Owners of a camera drone fit their own motors, and this plate is the seat. Every arm has one above its tube and one below for an optional second motor, which makes 2,400 a year.

From the rotor's axis, with y along the arm:
- Motors have M3 threads in two crossed pairs, 16 and 19 mm apart. The lower end of the shaft needs an 8 mm hole.
- M2.5 bolts hold the plate at x = ±10.5, y = ±19 mm, on supports 5 mm long in y.
- The arm's tube, 16 mm in diameter, runs 3.5 mm behind the plate.
- Thrust is up to 10.8 N, away from the tube or toward it.
- Air from the propeller meets the plate, so keep it narrow. Outdoor use.

Different motors call for slots rather than holes. Four 3.2 mm slots lie at 45 degrees to the arm and let the screws sit anywhere from 8 to 11 mm from the axis. That covers both the 16 and 19 mm pairs and goes up to 22 mm. The shaft hole is 8.5 mm, and 2.15 mm of plate remains between it and each slot.

I rout the plate from 1.5 mm carbon laminate, about 45 × 30 mm, drawn in on the side toward the body. Taken as a beam over the 38 mm between bolts, thrust gives 10.8 × 38 / 4 = 103 N mm. At the shaft hole about 21 mm of width is left, so stress is near 13 MPa.

The outline is symmetrical left to right, so the same plate turned over serves below the tube. The bolt holes are 2.7 mm, and there is a cross slot near each end.

CAD program (CadQuery, mm):

```python
"""Motor plate."""

import cadquery as cq

M2_5 = 2.5
M3 = 3
CLEAR = {M2_5: 2.7, M3: 3.2}
PLATE_T = 1.5
CLAMP_PITCH, CLAMP_BOLTS = 38, 21
MOTOR_PLATE = [(0, -23, 30), (12.5, -21.5, 2.5), (13.5, -18, 5), (15, 1, 4), (10.5, 12, 4), (13.5, 17.5, 2.5), (13.5, 22, 2.5)]
MOTOR_HOLE_D, MOTOR_SLOT_FROM, MOTOR_SLOT_TO = 8.5, 8, 11
MOTOR_END_SLOTS = [(0, 15, 8.5, 3, 0), (0, -18.5, 13, 3, 0)]


def rounded(corners):
    """A polygon whose corners (x, y, radius) are rounded."""
    points = [corner[:2] for corner in corners]
    sketch = cq.Sketch().polygon(points + points[:1])
    for x, y, radius in corners:
        if radius:
            sketch = sketch.reset().vertices(cq.selectors.NearestToPointSelector((x, y, 0))).fillet(radius)
    return sketch.reset()


def whole(half):
    """The corners of a symmetric outline, from its right half."""
    return half + [(-x, y, radius) for x, y, radius in half[::-1] if x]


middle, length = (MOTOR_SLOT_FROM + MOTOR_SLOT_TO) / 2, MOTOR_SLOT_TO - MOTOR_SLOT_FROM + CLEAR[M3]

result = (
    cq.Workplane("XY")
    .placeSketch(rounded(whole(MOTOR_PLATE)))
    .extrude(PLATE_T)
    .polarArray(middle, 45, 360, 4)
    .slot2D(length, CLEAR[M3])
    .cutThruAll()
    .pushPoints([(0, 0)])
    .circle(MOTOR_HOLE_D / 2)
    .cutThruAll()
    .rarray(CLAMP_BOLTS, CLAMP_PITCH, 2, 2)
    .circle(CLEAR[M2_5] / 2)
    .cutThruAll()
)
for x, y, slot_length, width, angle in MOTOR_END_SLOTS:
    result = result.pushPoints([(x, y)]).slot2D(slot_length, width, angle).cutThruAll()
```
